Main housing of an 18 mm wide mains device on a DIN rail. Forward sizes run from the rail's front face, others from the rail's middle.

- Rail: 35 mm, lips 1 mm thick, 7.5 mm deep, on a flat plate.
- Four end covers, 11.25 high, 20.8 deep, start 22.5 and 33.75 mm above and below; their rears are 22.3 and 1.5 mm forward. Side grooves 0.8 deep, 7.3 to 8.35 off the middle; rear notches 2.4 deep, 8.1 outward. Skirts 6.1 to 7.3 off the middle reach 2.3 inward of each cover's start, inside the body.
- Front cap, 45 high, meets the body 57.7 forward. Its sleeve, 15.9 wide there and narrowing by 0.5 degrees a side, runs inside the body back to 43.1 forward. Its four barbs, 0.95 wide, sit 21 above and below, 46.7 to 52.7 forward, reaching 8.75 sideways.
- Circuit board 4.1 to 5.7 left, rear edge 1.8 forward.
- Latch runners, 13.6 across and 2.4 thick, slide 2.8 down against a 5 to 12 N spring seated 31.2 below.
- 100 N upward on the nose.
- Flame class V-0; 100,000 a year.

Everything but the latch enters from the front, so the body is one deep channel, injection moulded in PC-ABS V0. The sides are 1.0 mm thick at the mouth. Draft and a small step bring them to 1.6 mm at the back.

The sides step down to seat the covers. Keys 0.7 mm high enter the covers' grooves, so the covers stop the long sides from spreading. Lips 2.2 mm high fill the notches and keep the covers from tipping out. Four slots, 6.2 x 1.2 mm, take the cap's barbs.

The rail recess is 35.4 mm. Its upper hooks reach 1.7 mm behind the lip, with a slot of 1.1 mm that flares so the case can tilt on. The feet end 5.5 mm behind the rail's face, 2 mm clear of the plate.

Two ribs guide the board in a 1.9 mm slot. Grooves 2.8 mm high carry the latch, a post seats its spring, and end stops limit its stroke.

The model, in CadQuery:

```python
"""Body. z = 0 is the rail's middle, z up; y = 0 is the back of the feet, 5.5 mm behind the rail's front face, and the front lies toward -y."""

from math import radians, tan
import cadquery as cq

WIDTH, HEIGHT, DEPTH, NOSE = 18, 90, 65.5, 45
DRAFT = 0.5
PLAY = 0.1
SLOPE = tan(radians(DRAFT))
WALL, SIDE_WALL = 1.5, 1                        # the sides thicken toward the back with the core's draft
STEP_H, STEP_D = (HEIGHT - NOSE) / 4, 20.8      # one terminal step
LIP_AT, LIP_D = 8.2, 2.2                        # the lip on each step that keeps its cover from tipping out
SLOT_Y, SLOT_Z, SLOT_L, SLOT_W = -55.3, 21, 6.2, 1.2
KEY_X, KEY_H, KEY_L = 8.25, 0.7, 13             # keys along the steps, by which the covers keep the sides from spreading
INSIDE_R = WALL / 2                             # where two walls meet
LEAD = 0.3                                      # chamfer of edges that must find their way in assembly
RECESS, FLOOR, RAIL_SLOT = 35.4, -5.5, 1.1
FOOT_W, HOOK_REACH, HOOK_LAND, HOOK_ROOT = 3.3, 1.7, 0.8, 3.5
JAW_LAND, JAW_RELIEF, HEEL = 1.3, 1.5, 2.5              # room to tilt it 10 degrees on a rail that is screwed to a plate
WEDGE = tan(radians(12))                                # slope of the faces behind the rail's lips
GROOVE_IN, GROOVE_OUT, GROOVE_H = 5.2, 7, 2.8           # guides of the latch
POST_W, POST_L, POST_H = 2.8, 2, 2.9                    # spring post
STOP_IN, STOP_OUT = 3, 4.8                              # end stops on both sides of the latch's loop
BACK = FLOOR - WALL                             # inner face of the back wall
REAR_FACE, FRONT_FACE = BACK - STEP_D, BACK - 2 * STEP_D
REAR_Z, FRONT_Z = NOSE / 2 + STEP_H, NOSE / 2
CAP_IN = WALL - DEPTH                           # inner face of the cap
SEAM = CAP_IN + 0.8                             # where its rim meets the body
MOUTH_X = WIDTH / 2 - SIDE_WALL                         # inner face of the sides at the seam,
NOSE_X = MOUTH_X - (FRONT_FACE - SEAM) * SLOPE          # where the cap's sleeve ends and they step in,
ROOT_X = MOUTH_X - PLAY - (BACK - SEAM) * SLOPE         # and at the back wall
EDGE_R = 0.4
SKIN = 1.2
LEDGE = 2.3
MAIN_T = 1.6
MAIN_TOP = -4.1
GUIDE_H = 2
GUIDE_L = 56
GUIDE_PLAY = 0.15
GUIDE_LEAD = 0.6
CATCH_REACH = 2.4
CATCH_L = 3.4
SPRING_L = 11
CATCH_TIP = CATCH_REACH - RECESS / 2
SPRING_TOP = CATCH_TIP - CATCH_L - WALL
POST_TOP = SPRING_TOP - SPRING_L


def box(x, y, z):
    """A block between two values of each coordinate."""
    size = [abs(b - a) for a, b in (x, y, z)]
    return cq.Workplane("XY").box(*size).translate((sum(x) / 2, sum(y) / 2, sum(z) / 2))


steps = (BACK, REAR_Z), (REAR_FACE, FRONT_Z)
stairs = [corner for seat, inner in steps for corner in
          ((seat - LIP_D, inner + STEP_H), (seat - LIP_D, inner + LIP_AT), (seat, inner + LIP_AT), (seat, inner))] + [(SEAM, FRONT_Z)]
jaw, tip, hook = RECESS / 2, RECESS / 2 - HOOK_REACH, FLOOR + RAIL_SLOT + HOOK_REACH * WEDGE
foot = [(0, -HEIGHT / 2), (0, -jaw - JAW_RELIEF), (FLOOR + JAW_LAND, -jaw), (FLOOR, -jaw), (FLOOR, jaw), (FLOOR + RAIL_SLOT, jaw),
        (hook, tip), (hook + HOOK_LAND, tip), (0, jaw), (0, jaw + HOOK_ROOT), (-HEEL, HEIGHT / 2)]
body = (
    cq.Workplane("YZ")
    .polyline([*stairs, *[(y, -z) for y, z in reversed(stairs)], *foot]).close()
    .pushPoints([(SLOT_Y, SLOT_Z), (SLOT_Y, -SLOT_Z)]).rect(SLOT_L, SLOT_W)
    .extrude(WIDTH / 2, both=True)
)
body = body.edges("|X").filter(lambda e: e.Center().y > FLOOR and abs(e.Center().z) > REAR_Z).fillet(1)
body = body.edges("|Y").filter(lambda e: e.Length() > 1.5 * STEP_D).fillet(EDGE_R)      # the nose's long edges
for seat, inner in steps:                                                       # keys
    half = [(KEY_X, seat), (KEY_X, seat - KEY_L + 3 * LEAD), (KEY_X - LEAD, seat - KEY_L)]
    for z in inner, -inner:
        body = body.union(
            cq.Workplane("XY", origin=(0, 0, z))
            .polyline([*[(-x, y) for x, y in half], *reversed(half)]).close()
            .extrude(KEY_H, both=True)
        )

# The inside, its corners round up to the covers' skirts, and the hollow between the two feet
foot_x = WIDTH / 2 - FOOT_W
half = [(MOUTH_X, SEAM), (NOSE_X, FRONT_FACE), (NOSE_X - PLAY, FRONT_FACE + 1), (ROOT_X, BACK)]
inside = [*half, *[(-x, y) for x, y in reversed(half)]]
room = cq.Workplane("XY").polyline(inside).close().extrude(HEIGHT, both=True).edges("|Z and >Y").fillet(INSIDE_R)
mouth = foot_x - 2 * FLOOR * SLOPE
hollow = (
    cq.Workplane("XY")
    .polyline([(-foot_x, FLOOR), (foot_x, FLOOR), (mouth, 0), (-mouth, 0)]).close()
    .extrude(HEIGHT, both=True)
)
body = body.cut(room).cut(hollow)
for z in HEIGHT / 2, -HEIGHT / 2:
    body = body.cut(
        cq.Workplane("XY", origin=(0, 0, z)).polyline(inside).close().extrude(STEP_H + LEDGE + LEAD, both=True)
    )

# The upper feet are cored out behind their hooks
flare = -2 * FLOOR * tan(radians(2 * DRAFT))
body = body.cut(
    cq.Workplane("XZ", origin=(0, FLOOR, jaw + HOOK_ROOT + HEIGHT / 4))
    .rect(2 * ROOT_X, HEIGHT / 2)
    .workplane(offset=FLOOR)
    .rect(2 * ROOT_X + flare, HEIGHT / 2 + flare)
    .loft(ruled=True)
)

# Grooves, spring post and end stops for the latch
groove_w, groove_l = GROOVE_OUT - GROOVE_IN, HEIGHT / 2 - jaw
flare = 2 * groove_l * SLOPE
for way in -1, 1:
    body = body.cut(
        cq.Workplane("XY", origin=(way * (GROOVE_IN + GROOVE_OUT) / 2, FLOOR + GROOVE_H / 2, -jaw))
        .rect(groove_w, GROOVE_H)
        .workplane(offset=-groove_l)
        .rect(groove_w + flare, GROOVE_H + flare)
        .loft(ruled=True)
    )
body = body.union(box((-POST_W / 2, POST_W / 2), (FLOOR, FLOOR + POST_H), (POST_TOP - POST_L, POST_TOP)))
for way in -1, 1:
    body = body.union(
        box((way * STOP_IN, way * STOP_OUT), (FLOOR, FLOOR + POST_H), (-HEIGHT / 2, WALL - HEIGHT / 2))
    )

# Guide for the main board's rear edge
for face, way, thick in (MAIN_TOP + GUIDE_PLAY, 1, SKIN), (MAIN_TOP - MAIN_T - GUIDE_PLAY, -1, 2):
    rib = [(0, 0), (0, GUIDE_H - GUIDE_LEAD), (GUIDE_LEAD, GUIDE_H), (thick, GUIDE_H), (thick, 0)]
    body = body.union(
        cq.Workplane("XY")
        .polyline([(face + way * x, BACK - y) for x, y in rib]).close()
        .extrude(GUIDE_L / 2, both=True)
    )
body = body.edges(cq.selectors.NearestToPointSelector((-ROOT_X, BACK - GUIDE_H, 0))).fillet(INSIDE_R)

result = body
```
